- Seals a die-cast wiring box to the flat top of a motor housing against wood dust and cutting oil.
- Datum: centre of the four box screws, which stand at ±22.5 mm both ways.
- Round each screw the box has a foot, 8 mm across and 1.2 mm high, that rests on the housing.
- Box rim: outside 28.5 mm from the centre on three sides and 28 on the fourth; walls 2.4 and 3 mm thick.
- Inside, the housing top must stay bare for 8 mm earth terminals at (-20, -11) and (-20, 0), a clip 8 mm wide at (20, -11), and a 12 mm grommet at (0, -18.5).
- Opened only for repairs.
- 3,000 a year.

A flat seal between two flat faces can be cut from sheet in one stroke, so this is nitrile rubber under a steel-rule die. Nitrile bears oil.

The sheet is 1.5 mm thick. The box's feet stop at 1.2 mm, so the rubber is squeezed by 20 % however hard the screws are pulled. Four 8 mm holes let the feet through, which then keep the gasket in place.

The outline is 56 mm square, so it does not stick out past the box. The rim is 3.2 mm wide, and the corners fill out to surround the feet. The window is therefore a cross, 49.6 mm long and 33 mm wide in each arm. It clears the earth terminals by 0.8 mm and the grommet by 0.3 mm. Its corners are rounded to 2 mm, so that the rubber does not tear from them.

The model, in CadQuery:

```python
"""Box gasket."""

import cadquery as cq

RIB_X = 22.5
FOOT_D = 8
GASKET_W = 56
GASKET_RIM = 3.2
GASKET_R = 2
RUBBER_T = 1.5


def corners(across, along):
    return [(x * across / 2, y * along / 2) for x, y in ((1, 1), (-1, 1), (-1, -1), (1, -1))]


BOX_SCREWS = corners(2 * RIB_X, 2 * RIB_X)
WINDOW, EAR = GASKET_W / 2 - GASKET_RIM, RIB_X - FOOT_D / 2 - GASKET_R
GASKET_WINDOW = [(WINDOW, EAR), (EAR, EAR), (EAR, WINDOW), (-EAR, WINDOW), (-EAR, EAR), (-WINDOW, EAR)]
GASKET_WINDOW += [(-x, -y) for x, y in GASKET_WINDOW]

# The gasket is drawn at its free thickness
window = (
    cq.Workplane("XY")
    .polyline(GASKET_WINDOW)
    .close()
    .extrude(RUBBER_T)
    .edges("|Z")
    .fillet(GASKET_R)
)

result = (
    cq.Workplane("XY")
    .rect(GASKET_W, GASKET_W)
    .extrude(RUBBER_T)
    .edges("|Z")
    .fillet(GASKET_R)
    .faces(">Z")
    .workplane(origin=(0, 0, RUBBER_T))
    .pushPoints(BOX_SCREWS)
    .hole(FOOT_D)
    .cut(window)
)
```
